- Large gear of the first, fast stage in a truck's wheel drive, running in oil.
- Meshes with a motor pinion of 20 teeth, module 1.5, 16 mm wide, at 100.5 mm between centres.
- Sits on a shaft seat of 20.04 mm with a 6 mm key that stands 2.5 mm proud, against a shoulder.
- From that shoulder, the next bearing begins at 18 mm; a loose ring takes up what the gear leaves. On the shoulder's side another gear turns 1 mm away.
- The case leaves a radius of 89 mm round the shaft.
- Torque: 27 N m steady, 67 N m peak. The brake acts through this gear, so the torque reverses.
- 200 needed a year.

The centre distance and module give 134 teeth together, so this gear has 114 and a ratio of 5.7. Its tips reach a radius of 87 mm, inside the 89 that the case allows.

The face is 16 mm wide, like the pinion's. At peak the tooth force is 67 N m / 85.5 mm = 780 N, which is light for that width. Each tooth is thinned by 0.12 mm for backlash.

The gear is a plain disc without web or hub. It weighs nearly 3 kg, but needs only turning, broaching and hobbing. The bore is ground to 20 mm, so it presses onto the 20.04 seat and reversals do not work on the key. The keyway has 0.3 mm of room over the key. 16MnCr5, case-hardened, gives the flanks the wear life that a fast stage needs.

The model, in build123d:

```python
"""Lay gear."""

import functools
import math
from build123d import *

FAST_MODULE = 1.5
FAST_TEETH = (20, 114)
BACKLASH = 0.12
LAY_GEAR_BORE = 20
FAST_W = 16
KEYS = {"wheel": (8, 7, 4, 18), "lay": (6, 6, 3.5, 14), "motor": (5, 5, 3, 12), "steer": (6, 6, 3.5, 25)}  # DIN 6885: width, height, depth in the shaft, length


def sin(angle):
    return math.sin(math.radians(angle))


def cos(angle):
    return math.cos(math.radians(angle))


def tan(angle):
    return math.tan(math.radians(angle))


SIDES = (-1, 1)
CUT = Mode.SUBTRACT


def outline(corners):
    """A face through corners (x, y) or (x, y, radius)."""
    points, ends, arcs, edges = [Vector(c[0], c[1]) for c in corners], [], [], []
    for k, (point, corner) in enumerate(zip(points, corners)):
        back, on = (points[k - 1] - point).normalized(), (points[(k + 1) % len(points)] - point).normalized()
        radius, half = corner[2] if len(corner) > 2 else 0, back.get_angle(on) / 2
        ends.append((point + back * (radius / tan(half)), point + on * (radius / tan(half))))
        arcs.append([Edge.make_three_point_arc(ends[-1][0], point + (back + on).normalized() * (radius / sin(half) - radius), ends[-1][1])] if radius else [])
    for k, arc in enumerate(arcs):
        start, end = ends[k][1], ends[(k + 1) % len(ends)][0]
        edges += arc + ([Edge.make_line(start, end)] if (end - start).length > 1e-6 else [])
    face = Face(Wire(edges))
    return face if face.normal_at().Z > 0 else -face


def teeth(module, count, shift=0, backlash=BACKLASH):
    """An involute spur gear of 20 degrees, with a tooth on +x."""
    pitch = module * count / 2
    base, root, tip = pitch * cos(20), pitch - (1.25 - shift) * module, pitch + (1 + shift) * module
    involute = lambda radius: math.degrees(math.tan(turn := math.acos(min(base / radius, 1))) - turn)
    half = lambda radius: math.degrees((module * (math.pi / 2 + 2 * shift * tan(20)) - backlash) / (2 * pitch)) + involute(pitch) - involute(radius)
    polar = lambda radius, angle: Vector(radius * cos(angle), radius * sin(angle))
    low, edges = max(base, root), []
    for k in range(count):
        middle = 360 * k / count
        for side in SIDES:
            edges.append(Edge.make_spline([polar(r, middle + side * half(r)) for r in (low + (tip - low) * f for f in (0, 0.15, 0.4, 0.7, 1))]))
            if root < low:
                edges.append(Edge.make_line(polar(root, middle + side * half(low)), polar(low, middle + side * half(low))))
        edges.append(Edge.make_three_point_arc(polar(tip, middle - half(tip)), polar(tip, middle), polar(tip, middle + half(tip))))
        edges.append(Edge.make_three_point_arc(polar(root, middle + half(low)), polar(root, middle + 180 / count), polar(root, middle + 360 / count - half(low))))
    face = Face(Wire(edges))
    return face if face.normal_at().Z > 0 else -face


def prism(face, start, end, plane=Plane.XY, mode=Mode.ADD):
    """Extrudes a face that is laid on a plane, between two offsets from it."""
    extrude(plane.offset(start).location * face, end - start, dir=plane.z_dir, mode=mode)


def block(x, y, z, radius=0, mode=Mode.ADD):
    """A box between pairs of coordinates, its upright edges rounded; a single number is a centred size."""
    x, y = (v if isinstance(v, tuple) else (-v / 2, v / 2) for v in (x, y))
    prism(outline([(x[0], y[0], radius), (x[1], y[0], radius), (x[1], y[1], radius), (x[0], y[1], radius)]), *z, mode=mode)


def turn(profile, mode=Mode.ADD):
    """Revolves corners (diameter, z) or (diameter, z, chamfer) about z."""
    points, corners = [Vector(p[0] / 2, p[1]) for p in profile], []
    for k, (point, given) in enumerate(zip(points, profile)):
        beside = (points[k - 1], points[(k + 1) % len(points)])
        corners += [point + (other - point).normalized() * given[2] for other in beside] if len(given) > 2 else [point]
    revolve(Plane.XZ.location * outline([(c.X, c.Y) for c in corners]), Axis.Z, mode=mode)


def keyway_top(key, bore):
    return bore / 2 + KEYS[key][1] - KEYS[key][2] + 0.3


def keyway(key, bore, start, end):
    block((0, keyway_top(key, bore)), KEYS[key][0], (start, end), mode=CUT)


def keyed_gear(module, count, width, bore, key):
    prism(teeth(module, count), 0, width)
    turn([(0, 0), (bore + 1, 0), (bore, 0.5), (bore, width - 0.5), (bore + 1, width), (0, width)], CUT)
    keyway(key, bore, 0, width)


@functools.cache
def make_lay_gear():
    with BuildPart() as gear:
        keyed_gear(FAST_MODULE, FAST_TEETH[1], FAST_W, LAY_GEAR_BORE, "lay")
    return gear.part


result = make_lay_gear()
```
